A thumb sets the blower's speed with this part, which turns a potentiometer. Datum: its axis, z = 0 in the middle of the handle's slot, z toward the cover.

- Potentiometer: Ø15, top at z = 0.1 mm. Its rotor has a D-shaped hole, Ø4.4, flat 1.2 mm off centre, facing 0° at the start.
- Fixed half ring below: r 8 to 9.8 mm, up to z = 1.2 mm. It separates thumb and mains, and serves as a bearing.
- Cover: a boss ends at z = 3.8 mm, with a Ø4.3 hole to z = 12 mm. A stop arc, r 5.6 to 7.4 mm, runs from 290° to 20° above z = 4 mm.
- Slot: 8 mm wide, through a wall that lies 8.3 to 10.4 mm from the axis. A fence stands at r 13.8 mm.

Travel is 250°, clockwise seen from the cover. The thumb pushes with up to 15 N at the rim, also against the stops. Dusty air; 100,000 a year.

It runs in plain plastic bearings without grease, so I mould it in acetal, which slides well. Ribs and recess lie along the axis and need no slides.

The wheel is 26 mm across and 7 mm wide, so it stands about 2.6 mm out of the slot. Its rim has 36 ribs, 0.45 mm deep, for grip. A recess 19.9 mm wide leaves a 2 mm web and runs on the half ring with 0.15 mm radial play. A 4 mm journal turns in the cover.

A D-shaped key, 0.2 mm smaller all round than its hole, enters the potentiometer one way only.

A lug 19.4° wide at r 5.6 to 7.4 mm meets the cover's arc at both ends of travel. From 15 N at the rim it takes 15 × 13 / 6.5 = 30 N. With a 1.5 mm lever that bends its 1.8 × 2.2 mm root to about 31 MPa, within acetal's strength.

The model, in FreeCAD:

```python
"""Speed wheel."""

import math

import FreeCAD as App
import Part
from FreeCAD import Vector

RIB_DRAFT = 0.6
WHEEL_D = 26
WHEEL_W = 7
WHEEL_TEETH = 36
BOARD_Z = -8
BOARD_T = 1.6
BOARD_TOP = BOARD_Z + BOARD_T
STOP_R, STOP_FROM, STOP_RIB = (5.6, 7.4), 270, 20  # a lug on the wheel meets an arc in the cover, which spares the potentiometer's stops
SHROUD_R = (8, 9.8)
WHEEL_WEB = 2
POT = (15, 6.5)
POT_KEY = (4.4, 1.2)
JOURNAL = 4


def polar(r, angle, z):
    return Vector(r * math.cos(math.radians(angle)), r * math.sin(math.radians(angle)), z)


def lean(height, draft=RIB_DRAFT):
    return abs(height) * math.tan(math.radians(draft))


def post(d, root, tip, draft=RIB_DRAFT):
    """A drafted round along z, d across at its tip."""
    return Part.makeCone(
        d / 2 + lean(tip - root, draft), d / 2, abs(tip - root), Vector(0, 0, root), Vector(0, 0, tip - root)
    )


def pin(d, z0, z1):
    return Part.makeCylinder(d / 2, abs(z1 - z0), Vector(0, 0, min(z0, z1)))


def sector(radii, start, span, root, tip):
    """A drafted piece of a ring along z, at its sizes at its tip."""

    def outline(z, grow):
        inner, outer = radii[0] - grow, radii[1] + grow
        turn_in, turn_out = math.degrees(math.asin(grow / inner)), math.degrees(math.asin(grow / outer))
        middle, end = start + span / 2, start + span
        a, b = polar(inner, start - turn_in, z), polar(outer, start - turn_out, z)
        c, d = polar(outer, end + turn_out, z), polar(inner, end + turn_in, z)
        return Part.Wire([
            Part.LineSegment(a, b).toShape(),
            Part.Arc(b, polar(outer, middle, z), c).toShape(),
            Part.LineSegment(c, d).toShape(),
            Part.Arc(d, polar(inner, middle, z), a).toShape(),
        ])

    return Part.makeLoft([outline(root, lean(tip - root)), outline(tip, 0)], True)


def pot_key(root, tip, play=0):
    """The wheel's drafted key; the D-shaped hole in the potentiometer's rotor takes it one way round only."""

    def outline(z, inset):
        radius, flat = POT_KEY[0] / 2 - inset, POT_KEY[1] - inset
        y = math.sqrt(radius**2 - flat**2)
        a, b = Vector(flat, -y, z), Vector(flat, y, z)
        return Part.Wire([
            Part.LineSegment(a, b).toShape(),
            Part.Arc(b, Vector(-radius, 0, z), a).toShape(),
        ])

    return Part.makeLoft([outline(tip, play + lean(tip - root)), outline(root, play)], True)


def toothed(points, height):
    """A drafted prism on a counterclockwise outline, with a cone up from each inward corner."""
    inset, axis = lean(height), Vector(0, 0, 1)
    following = points[1:] + points[:1]
    normals = [axis.cross(q - p).normalize() for p, q in zip(points, following)]
    faces, corners, arcs = [], [], []
    for i, p in enumerate(points):
        before, after = normals[i - 1], normals[i]
        above = p + axis * height
        if before.cross(after).z > 0:
            corner = above + (before + after) * (inset / (1 + before.dot(after)))
            corners.append((corner, corner))
            arcs.append([])
        else:
            arrive, leave = above + before * inset, above + after * inset
            middle = above + (before + after).normalize() * inset
            corners.append((arrive, leave))
            arcs.append([Part.Arc(arrive, middle, leave).toShape()])
            turn = math.degrees(before.getAngle(after))
            faces.append(Part.LineSegment(p, leave).toShape().revolve(p, axis, turn))
    rim = []
    for i, (p, q) in enumerate(zip(points, following)):
        a, b = corners[i][1], corners[(i + 1) % len(points)][0]
        rim += arcs[i] + [Part.LineSegment(a, b).toShape()]
        faces.append(Part.Face(Part.makePolygon([p, q, b, a, p])))
    faces.append(Part.Face(Part.makePolygon(points + points[:1])))
    faces.append(Part.Face(Part.Wire(rim)))
    return Part.Solid(Part.Shell(faces))


r, half, pot_top = WHEEL_D / 2, WHEEL_W / 2, BOARD_TOP + POT[1]
teeth = [
    polar(r - deep, (k + part) * 360 / WHEEL_TEETH, -half)
    for k in range(WHEEL_TEETH)
    for part, deep in ((-0.25, 0), (0.25, 0), (0.5, 0.45))
]

wheel = toothed(teeth, WHEEL_W)
wheel = wheel.cut(post(2 * SHROUD_R[1] + 0.3, -half, half - WHEEL_WEB))  # runs on the shroud
wheel = wheel.fuse(pin(JOURNAL + 1.6, half, pot_top + 0.2))
journal = pin(JOURNAL, half, half + 4)
journal = journal.makeChamfer(0.5, [e for e in journal.Edges if e.BoundBox.ZMin > half + 3.9])
wheel = wheel.fuse(journal)
wheel = wheel.fuse(sector(STOP_R, STOP_FROM + 0.3, STOP_RIB - 0.6, half, half + 2.5))
wheel = wheel.fuse(pot_key(pot_top + 0.2, pot_top + 0.2 - 4.5, 0.2))
wheel = wheel.cut(post(1.6, half + 4, pot_top + 0.8, 1))

result = wheel.removeSplitter()
Part.show(result)
```
